- Spreads the light of an LED strip into an even line on a robot's right side.
- Datum: floor midway between the wheels, x forward, z up; depths are below the robot's body surface.
- It fills a slot 14.4 mm wide with round ends, in a panel 3 mm thick whose outer face lies at depth 2.
- The slot's centre line, in side view: (-30, 438), (33, 538), (114, 624), (154, 653).
- It is put in from behind the panel.
- On its back lies a flexible strip, 10 mm wide, 12 V and 3 W.
- Passers-by may press or knock it.
- 2,000 a year.

Single LEDs must not show as dots, and a knock must not crack the window. Pale blue opal polycarbonate answers the knock, and the dots too if the LEDs sit close together; moulding lets it follow the curved panel.

The section is a T. The stem fills the slot and ends flush with the panel's face. The flange behind is 21 mm wide, so it overlaps the slot by about 3.3 mm each side; it is bonded there and takes a push from behind. A push from outside is left to the bond.

The flange is 1.3 mm thick, with 0.1 mm for adhesive. From face to back the piece measures 4.4 mm, which is the depth the light has to spread in. That evens out LEDs up to about 4 mm apart. A stock strip with 60 or 120 a metre has them 17 or 8 mm apart, and would show dots.

The back is one smooth surface parallel to the body, but a stock strip won't lie flat along it. The slot's line bows 17 mm from straight, and a flat strip doesn't bend edgewise: over the line's turn of 25 degrees one edge would have to be 4 mm longer than the other, so the strip would pucker and lift. It must be ordered as a flexible circuit cut to the slot's curve, with LEDs at most 4 mm apart and clear adhesive on their side.

The stem is 13 to 14 mm wide and narrows outward, so it leaves the mould sideways and enters the slot without force.

The part in CadQuery (millimetres):

```python
"""Right diffuser."""

import math
import cadquery as cq

BODY_ROWS = [
    (186, -250, 250, 210, 2.8, 3.2, 0), (280, -251, 248, 208, 2.7, 3.2, 0), (370, -250, 241, 205, 2.6, 3.1, 0),
    (455, -245, 233, 201, 2.5, 3.1, 0), (535, -235, 224, 196, 2.45, 3.0, 0), (610, -221, 215, 189, 2.4, 3.0, 0.01),
    (680, -204, 209, 182, 2.45, 3.0, 0.03), (740, -188, 206, 176, 2.55, 3.0, 0.06), (790, -173, 202, 171, 2.7, 3.1, 0.1),
    (829, -160, 198, 167, 2.85, 3.2, 0.13), (856, -149, 193, 164, 3.0, 3.3, 0.15), (875, -141, 187, 161, 3.1, 3.4, 0.16),
    (889, -136, 180, 157, 3.2, 3.5, 0.16), (900, -131, 172, 151, 3.3, 3.6, 0.16), (908, -125, 163, 143, 3.4, 3.7, 0.16),
    (913, -117, 153, 134, 3.5, 3.8, 0.16), (916, -107, 141, 124, 3.6, 3.8, 0.16)]
DRAFT = 1.5
LEAN = math.tan(math.radians(DRAFT))
LIGHT_LINE = [(-30, 438), (-4, 484), (33, 538), (75, 587), (114, 624), (154, 653)]
LIGHT_W, BAND_SUNK, BAND_WALL = 14, 2, 3
UP = (0, 0, 1)


def outline(row):
    """The right half of a section, from nose to tail. It leans back from the centre line by the draft."""
    z, rear, front, half, n_rear, n_front, slope = row
    middle, points = (rear + front) / 2, []
    for k in range(17):
        c, s = math.cos(k * math.pi / 16), math.sin(k * math.pi / 16) if k < 16 else 0
        n = n_front if c > 0 else n_rear
        full = (abs(c) ** n + s ** n) ** (-1 / n)
        x = middle + c * full * (front - middle - LEAN * half * s * full)
        points.append(cq.Vector(x, -half * s * full, z + slope * x))
    return points


def skin(depth):
    """The solid that lies depth under the surface through BODY_ROWS; its top sinks by that too."""
    net, wires = [outline(r) for r in BODY_ROWS], []
    for i, ring in enumerate(net):
        below, above, points, slope = net[max(i - 1, 0)], net[min(i + 1, len(net) - 1)], [], BODY_ROWS[i][6]
        for k, p in enumerate(ring):
            along = ring[k + 1] - ring[k - 1] if 0 < k < 16 else cq.Vector(0, -1 if k == 0 else 1, 0)
            if 0 < i < len(net) - 1:
                inward = along.cross((above[k] - p).normalized() + (p - below[k]).normalized())
            else:
                inward = cq.Vector(slope, 0, -1) if i else along.cross(cq.Vector(UP))
            points.append(p + inward.normalized() * depth)
        ways = [cq.Vector(-LEAN, s, -LEAN * slope) * abs(points[k].y) for s, k in ((-1, 1), (1, 15))]
        half = cq.Edge.makeSpline(points, tangents=ways, parameters=list(range(17)), scale=False)
        wires.append(cq.Wire.assembleEdges([half, half.mirror("XZ")]))
    return cq.Workplane(obj=cq.Solid.makeLoft(wires))


def shifted(points, by):
    """A line of points moved to its left."""
    ring = [cq.Vector(p) for p in points]
    steps = [(b - a).normalized() for a, b in zip(ring, ring[1:])]
    ways = [(a + b).normalized() for a, b in zip([steps[0], *steps], [*steps, steps[-1]])]
    return [(p.x - w.y * by, p.y + w.x * by) for p, w in zip(ring, ways)]


def light_outline(width, y):
    """The panel's light in side view, with round ends."""
    left, right = shifted(LIGHT_LINE, width / 2), shifted(LIGHT_LINE, -width / 2)
    tips = []
    for k, inner in ((0, 1), (-1, -2)):
        end = cq.Vector(LIGHT_LINE[k])
        tip = end + (end - cq.Vector(LIGHT_LINE[inner])).normalized() * (width / 2)
        tips.append((tip.x, tip.y))
    return (
        cq.Workplane("XZ", origin=(0, -y, 0))
        .spline(left)
        .threePointArc(tips[1], right[-1])
        .spline(right[::-1])
        .threePointArc(tips[0], left[0])
        .wire()
    )


def light_slot(width):
    return light_outline(width, 100).extrude(150)


DIFFUSER_BACK = BAND_SUNK + BAND_WALL + 1.4


def make_right_diffuser():
    # flange, bonded behind the panel
    flange = skin(BAND_SUNK + BAND_WALL + 0.1).intersect(light_slot(LIGHT_W + 7))
    # drafted
    window = cq.Solid.makeLoft(
        [light_outline(LIGHT_W + 0.3, 135).val(), light_outline(LIGHT_W - 1.2, 210).val()], True
    )
    return flange.union(skin(BAND_SUNK).intersect(window)).cut(skin(DIFFUSER_BACK))


result = make_right_diffuser()
```
